- Closes one end of an elbow joint on a robot arm and squeezes its row of spacers and bearing rings together.
- Datum: outer face of the fork's cheek.
- The cheek has an 11 mm bore with a 0.3 mm chamfer. A spacer fills it, flush with the datum, with an 8 mm bore.
- Inside the spacer lies an 8 mm axle, its end 0.2 mm below the datum, with an M4 thread 10 mm deep.
- The part must press on the spacer and also keep the fork from moving sideways off the joint.
- Clamping force: about 500 N. Tightened from outside with an ordinary spanner.
- It stays visible on the finished arm, in dry rooms.
- Two in each robot, 3,000 a year.

A standard M4 head is too small to cover an 11 mm bore, and a loose washer would be one more part on show. So this is a special screw with a 13 mm head, turned from stainless 303. The head covers the spacer and laps 0.7 mm onto the cheek outside its chamfer.

The head is 2.5 mm thick. Two flats 10 mm apart take a spanner; they stop 0.8 mm above the seat, so the bearing face stays a full circle.

The thread runs from 1.5 to 8 mm below the head, within the axle's 10 mm. Above it a 3 mm neck lets the threading tool run out and the head sit down square. The neck has 7.1 mm², so 500 N gives 71 MPa; it would yield at about 1.7 kN.

CAD program (CadQuery, mm):

```python
"""Elbow screw."""

import cadquery as cq

LEAD = 0.3  # chamfer round the head's top edge
ELBOW_HEAD, ELBOW_HEAD_T, ELBOW_FLATS = 13, 2.5, 10

# The half section (radius, height) of a turned piece.
section = [
    (0, -8),
    (1.5, -8),
    (2, -7.5),
    (2, -1.5),
    (1.5, -1.5),
    (1.5, 0),
    (ELBOW_HEAD / 2, 0),
    (ELBOW_HEAD / 2, ELBOW_HEAD_T - LEAD),
    (ELBOW_HEAD / 2 - LEAD, ELBOW_HEAD_T),
    (0, ELBOW_HEAD_T),
]

flats = (
    cq.Workplane("XY", origin=(0, 0, ELBOW_HEAD_T))
    .pushPoints([(ELBOW_FLATS / 2 + 2, 0), (-ELBOW_FLATS / 2 - 2, 0)])
    .box(4, ELBOW_HEAD, 2 * (ELBOW_HEAD_T - 0.8))
)

screw = (
    cq.Workplane("XZ")
    .polyline(section)
    .close()
    .revolve(360, (0, 0, 0), (0, 1, 0))
    .cut(flats)
)

result = screw
```
